A 15 mm shaft runs through two steel plates that are only 2 mm thick, and each plate has to hold a sealed 6002 bearing (15 × 32 × 9). Please design what goes between bearing and plate.

Take the plate's inner face as datum. The plate has a 38.2 mm hole on the shaft's axis and three 4.5 mm holes on a 46 mm circle, one of them straight above the axis; screws come from outside. On the inner side of one plate, a retaining ring turns with the shaft from 4.3 mm off the datum; at the other plate, the shaft has a shoulder of 18 mm from 4 mm off the datum, and the bearing's inner ring sits against it. Nothing limits the outer side within 8 mm.

The bearing is loaded across its axis with up to 700 N. The shaft turns through only 95°, back and forth. It must not push the bearing outward through the plate. The robot runs indoors, and we build 1,000 a year with two of these in each.

A 2 mm plate can't seat a 9 mm bearing, so a turned ring does it. A spigot of 38 mm fits the plate's hole and carries the 700 N into its edge, so the screws only clamp. The flange is 54 mm across and 4 mm thick, which stays 0.3 mm clear of the retaining ring.

The bearing's seat is bored to 31.99 mm for a press fit and starts flush with the flange, so most of the bearing sits inside the spigot. Behind it, a lip with a 28 mm bore and 2 mm of thickness stops the outer ring from moving outward. The wall round the seat is 3 mm.

Free-cutting steel turns cleanly and takes the M4 threads in the flange itself: 4 mm holds nearly six turns. Seat and flange are turned in one chucking, the spigot in a second.

The part in CadQuery (millimetres):

```python
"""Bearing housing. The origin is on the flange's face that lies on the plate."""

import math
import cadquery as cq

BREAK = 0.5  # lead-in chamfers
BEARING_D = 32
BEARING_W = 9
BEARING_SEAT = 31.99
HOUSING_D, HOUSING_FLANGE, HOUSING_LIP, HOUSING_PCD = 38, (54, 4), (28, 2), 46
HOUSING_SCREWS = [(HOUSING_PCD / 2 * math.sin(math.radians(a)), HOUSING_PCD / 2 * math.cos(math.radians(a))) for a in (0, 120, 240)]


def turned(profile):
    """A solid of revolution about z from (diameter, z) corners."""
    return (
        cq.Workplane("XZ")
        .polyline([(d / 2, z) for d, z in profile])
        .close()
        .revolve(360, (0, 0), (0, 1))
    )


(flange_d, flange_t), (lip_d, lip_t) = HOUSING_FLANGE, HOUSING_LIP
seat = flange_t - BEARING_W
end = seat - lip_t
blank = turned([(lip_d, end), (HOUSING_D - 2 * BREAK, end), (HOUSING_D, end + BREAK), (HOUSING_D, 0), (flange_d, 0), (flange_d, flange_t),
                (BEARING_D + 2 * BREAK, flange_t), (BEARING_SEAT, flange_t - BREAK), (BEARING_SEAT, seat), (lip_d, seat)])
screw_holes = cq.Workplane("XY").pushPoints(HOUSING_SCREWS).circle(4 / 2).extrude(flange_t)

result = blank.cut(screw_holes)
```
